Design the body that stands on the desk under a small robot arm. Datum: the arm's vertical axis, z up from the table, x forward.

The arm turns in a 52 x 7 mm ball bearing (46 mm ball circle), fitted from below, top at z = 83.5, and tips it with 1.25 N m. The turning deck, 88.8 mm across, starts at z = 85.5. A motor carrier clamps the ring from below; it screws on at (33, ±17) and (−29, ±17), top face z = 69. The floor panel screws up against z = 70 at (−21, ±29) and (3, ±35.5).

A 54 mm square screen module faces forward at x = 58.5, centre z = 40.4, with sockets on its −y side. On the +y side come a power jack that needs a 12 mm opening at x = 24, z = 29.5, and two lead sockets at x = 20, y = 30, z = 44.6 and 57.4.

Users fix it with M4 screws within 120 x 110 mm. Indoor use, 3,000 a year, three mould slides at most.

A hollow body with openings on three sides suits an ABS moulding: the core draws downward, and one slide each forms the front, left and right windows.

The bearing seat is bored after moulding to 51.92 mm, a 0.08 mm press fit, under a 1.5 mm lip. Tipping puts a couple of 1.25 / 0.046 = 27 N on the ring. Eight ribs, 1.2 mm thick and 7 mm deep, carry it from the seat's sleeve to the drum wall. The carrier's bosses end at z = 69.2, 0.2 mm short of the carrier, so its screws draw it against the ring and not against the bosses.

The drum tapers 2° from 95.6 mm at the table and ends close to the deck's size. Walls are 2.5 mm. On the +y side the wall is sunk to y = 32 and is 1.7 to 2 mm thick there, so plugs reach the two lead sockets. The foot is 107.6 x 97.2 mm with four 4.3 mm holes.

CAD program (CadQuery, mm):

```python
"""Base."""

from math import atan2, degrees, radians, tan
import cadquery as cq

WALL, BASE_WALL, RIB = 2, 2.5, 1.2
FINE = 0.6  # ribs, bosses and pockets
PLAY = 0.1  # a side, between mouldings and what they locate
MARK_W, MARK_L, MARK_DEPTH = 2, 4, 0.4  # zero marks
ST3_PILOT, ST3_BOSS = 2.3, 5.6
BEARING_OUTER, BEARING_LIP = 52, 49
SEAT_GRIP = 0.08
LEAD_IN, LEAD_IN_ANGLE = 0.6, 15
HUB_TOP = 19.5
BASE_H = 85
DRUM_R, DRUM_DRAFT = 47.8, 2  # at the table
DRUM_EDGE = 2.5
FOOT_BACK, FOOT_FRONT, FOOT_W, FOOT_T, FOOT_CORNER = -48, 59.6, 97.2, 4.5, 8
FOOT_HOLES = [(x, y) for x in (-38.6, 51.4) for y in (-41, 41)]
FOOT_HOLE_D = 4.3
BAY_W, BAY_H, BAY_DRAFT, BAY_CORNER, BAY_BLEND, BAY_EDGE = 65.4, 71.6, 2, 6, 4, 1
DISPLAY_SIZE, DISPLAY_T, DISPLAY_CORNER = 54, 17, 4.5  # M5Stack Basic
DISPLAY_X, DISPLAY_Z, DISPLAY_GAP = 58.5, 40.4, 0.3
DISPLAY_BEVEL = 0.8
PORT_WINDOW = (47.2, 56, 20, 61.6)  # x from, x to, z from, z to
HEADER_WINDOW = (44.3, 47.6, 20.6, 60)
LABEL_RECESS = (39, 42.3, 20.6, 60)
TOP_WINDOW, TOP_RECESS = (45.7, 48.2, -10.5, 10.5), (49.5, 53.5, -10.5, 10.5)  # x from, x to, y from, y to
PORT_POCKET = (15.5, 38, 38, 64)
PORT_FLOOR_Y = 32
GROVE_WINDOW = (16.5, 26, 39, 63)  # both HY2.0 sockets, with room for the plugs' latches
JACK_Z, JACK_RISE, JACK_HOLE = 29.5, 6.5, 12
BOARD_T = 1.6
STANDOFF_L = 24
BOARD_X = DISPLAY_X - DISPLAY_T - STANDOFF_L - BOARD_T
HUB_TOP_Z = BASE_H - 1.5
J1_SERVO_Z = HUB_TOP_Z - HUB_TOP
CARRIER_Z = J1_SERVO_Z + 3
CARRIER_EARS = [(x, y) for x in (33, -29) for y in (-17, 17)]
CARRIER_DRAW = 0.2  # the ears stop short of their bosses, so that the screws clamp the bearing's outer ring
SLEEVE_H = 10.5
COLUMNS = [(-21, -29), (-21, 29), (3, -35.5), (3, 35.5)]
COLUMN_Z = 70
BOTTOM_T = 2


def lean(height, draft=FINE):
    return abs(height) * tan(radians(draft))


def plate(x0, x1, y0, y1, corner=0, grow=0):
    outline = (
        cq.Sketch()
        .push([((x0 + x1) / 2, (y0 + y1) / 2)])
        .rect(abs(x1 - x0) + 2 * grow, abs(y1 - y0) + 2 * grow)
        .reset()
    )
    if corner:
        outline = outline.vertices().fillet(corner + grow).reset()
    return outline


def drafted(outline, z0, z1, draft=0):
    """The outline drawn from z0 to z1, up or down; it narrows on its way by the draft."""
    solid = cq.Workplane("XY").placeSketch(outline).extrude(abs(z1 - z0), taper=draft)
    if z1 < z0:
        solid = solid.mirror("XY")
    return solid.translate((0, 0, z0))


def pin(d, z0, z1, at=(0, 0), grow=0):
    """A round boss or hole that is d across at z0 and widens toward z1 by the draft."""
    h, start, way = abs(z1 - z0), cq.Vector(*at, z0), cq.Vector(0, 0, 1 if z1 > z0 else -1)
    if grow:
        return cq.Solid.makeCone(d / 2, d / 2 + lean(h, grow), h, start, way)
    return cq.Solid.makeCylinder(d / 2, h, start, way)


def pilot(d, mouth, floor, at):
    """A drafted hole for a thread-forming screw."""
    return pin(d - lean(mouth - floor), floor, mouth, at, FINE)


def rib(x0, x1, y0, y1, tip, root):
    """A rib or pocket that has these sizes at its tip and widens toward its root."""
    return drafted(plate(x0, x1, y0, y1, grow=lean(root - tip)), root, tip, FINE)


def drum_r(z):
    return DRUM_R - lean(z, DRUM_DRAFT)


def through_side(sizes, y0, y1):
    """A window (x from, x to, z from, z to) that is drawn from y0 to y1 and narrows on its way."""
    return drafted(plate(*sizes), -y0, -y1, FINE).rotate((0, 0, 0), (1, 0, 0), 90)


def bay(wall=0):
    block = (
        drafted(plate(0, FOOT_FRONT + 5, -BAY_W / 2, BAY_W / 2, grow=-wall), 0, BAY_H - wall, BAY_DRAFT)
        .intersect(drafted(plate(-5, FOOT_FRONT, -BAY_W, BAY_W, grow=-wall), 0, BAY_H, FINE))
        .faces(">Z").edges("|X").fillet(BAY_CORNER - wall)
    )
    if not wall:
        block = block.faces(">X").edges("not <Z").fillet(BAY_EDGE)
    return block


def base_room():
    """All that the base's walls enclose; the port pocket stands into it."""
    x0, _, z0, _ = PORT_POCKET
    return (
        cq.Workplane(obj=pin(2 * (drum_r(BASE_H - BASE_WALL) - BASE_WALL), BASE_H - BASE_WALL, 0, grow=DRUM_DRAFT))
        .union(bay(BASE_WALL))
        .cut(rib(x0 - WALL, 45, PORT_FLOOR_Y - WALL + 0.3, 55, z0 - WALL, BASE_H))
    )


def base_top_pocket():
    """Cores out the wall above the port pocket; the turntable covers it."""
    x0, _, _, z1 = PORT_POCKET
    return drafted(plate(x0, 25.5, PORT_FLOOR_Y, 45), BASE_H + 1, z1 + WALL, FINE).intersect(
        cq.Workplane(obj=pin(2 * (drum_r(BASE_H) - DRUM_EDGE - 0.3), z1, BASE_H + 1, grow=FINE))
    )


def foot_outline(inset=0):
    return plate(FOOT_BACK, FOOT_FRONT, -FOOT_W / 2, FOOT_W / 2, FOOT_CORNER, -inset)


roof, mouth = BASE_H - BASE_WALL, BASE_H - SLEEVE_H
reach = (BEARING_OUTER / 2 + 1, drum_r(mouth) - BASE_WALL / 2)

# Drum, with the display's bay blended into it
base = (
    cq.Workplane(obj=cq.Solid.makeCone(DRUM_R, drum_r(BASE_H), BASE_H))
    .rotate((0, 0, 0), (0, 0, 1), 180)
    .faces(">Z").edges().fillet(DRUM_EDGE)
    .union(bay())
)
base = base.edges().filter(
    lambda e: e.geomType() != "LINE" and 1 < e.Center().z < BAY_H + 1 and e.Center().x < 50
).fillet(BAY_BLEND)

base = (
    base.union(drafted(foot_outline(), 0, FOOT_T, FINE))
    .cut(base_room())
    .cut(drafted(foot_outline(WALL), 0, BOTTOM_T))
    .cut(drafted(plate(FOOT_BACK + 1.3, FOOT_BACK + 4, -4, 4), 0, BOTTOM_T))  # clears the bottom cover's gate
)

# Bearing sleeve, the bosses of the carrier and the bottom cover, and ribs that carry the arm's moment out to the wall
base = base.union(pin(BEARING_OUTER + 2 * WALL, mouth, roof, grow=FINE))
web = rib(*reach, -RIB / 2, RIB / 2, mouth + 1, roof)
for places, z in ((CARRIER_EARS, CARRIER_Z + WALL + CARRIER_DRAW), (COLUMNS, COLUMN_Z)):
    for at in places:
        base = base.union(pin(ST3_BOSS, z, roof, at, FINE))
        base = base.union(web.rotate((0, 0, 0), (0, 0, 1), degrees(atan2(at[1], at[0]))))
    for at in places:
        base = base.cut(pilot(ST3_PILOT, z, z + 12.5, at))

# The bearing's seat is bored after moulding; the lead-in and the way up to it are moulded
seat_d = BEARING_OUTER - SEAT_GRIP
base = (
    base.cut(pin(seat_d, HUB_TOP_Z, mouth))
    .cut(pin(seat_d, mouth + LEAD_IN, mouth, grow=LEAD_IN_ANGLE))
    .cut(pin(seat_d + 2 * lean(LEAD_IN, LEAD_IN_ANGLE), mouth, mouth - WALL * 2, grow=FINE))
    .cut(pin(BEARING_LIP, roof, BASE_H))
)

# Front: the display's window with its bevel, and the zero mark
half = DISPLAY_SIZE / 2 + DISPLAY_GAP
window = (-DISPLAY_Z - half, -DISPLAY_Z + half, -half, half, DISPLAY_CORNER + DISPLAY_GAP)
bevel = DISPLAY_X - PLAY + 2 * DISPLAY_BEVEL, DISPLAY_X - PLAY
mark_z = BASE_H - DRUM_EDGE - 1 - MARK_L / 2
mark = (
    cq.Workplane("YZ", origin=(drum_r(BASE_H) - MARK_DEPTH, 0, 0))
    .moveTo(-MARK_W / 2, mark_z)
    .threePointArc((0, mark_z - MARK_W / 2), (MARK_W / 2, mark_z))
    .lineTo(MARK_W / 2, BASE_H + 1)
    .lineTo(-MARK_W / 2, BASE_H + 1)
    .close()
    .extrude(5)
)
base = (
    base.cut(drafted(plate(*window), 64, 54).rotate((0, 0, 0), (0, 1, 0), 90))
    .cut(drafted(plate(*window, 2 * DISPLAY_BEVEL), *bevel, 45).rotate((0, 0, 0), (0, 1, 0), 90))
    .cut(mark)
)

# Left (-y) as one faces the screen
recess = (
    through_side(LABEL_RECESS, -6, MARK_DEPTH)
    .rotate((0, 0, 0), (1, 0, 0), -BAY_DRAFT)
    .translate((0, -BAY_W / 2, 0))
)
base = (
    base.cut(through_side(PORT_WINDOW, -36, -26))
    .cut(through_side(HEADER_WINDOW, -36, -26))
    .cut(recess)
)

# Right (+y)
jack = cq.Solid.makeCone(
    JACK_HOLE / 2,
    JACK_HOLE / 2 + lean(50 - 31),
    50 - 31,
    cq.Vector(BOARD_X + BOARD_T + JACK_RISE, 31, JACK_Z),
    cq.Vector(0, 1, 0),
)
base = (
    base.cut(through_side(PORT_POCKET, 50, PORT_FLOOR_Y))
    .cut(jack)
    .cut(through_side(GROVE_WINDOW, PORT_FLOOR_Y + 1, PORT_FLOOR_Y - 3))
)

# Top
base = (
    base.cut(drafted(plate(*TOP_WINDOW), BAY_H + BAY_BLEND, BAY_H - BASE_WALL, FINE))
    .cut(drafted(plate(*TOP_RECESS), BAY_H + 1, BAY_H - MARK_DEPTH))
    .cut(base_top_pocket())
)

for at in FOOT_HOLES:
    base = base.cut(pin(FOOT_HOLE_D, 0, FOOT_T, at))

result = base
```
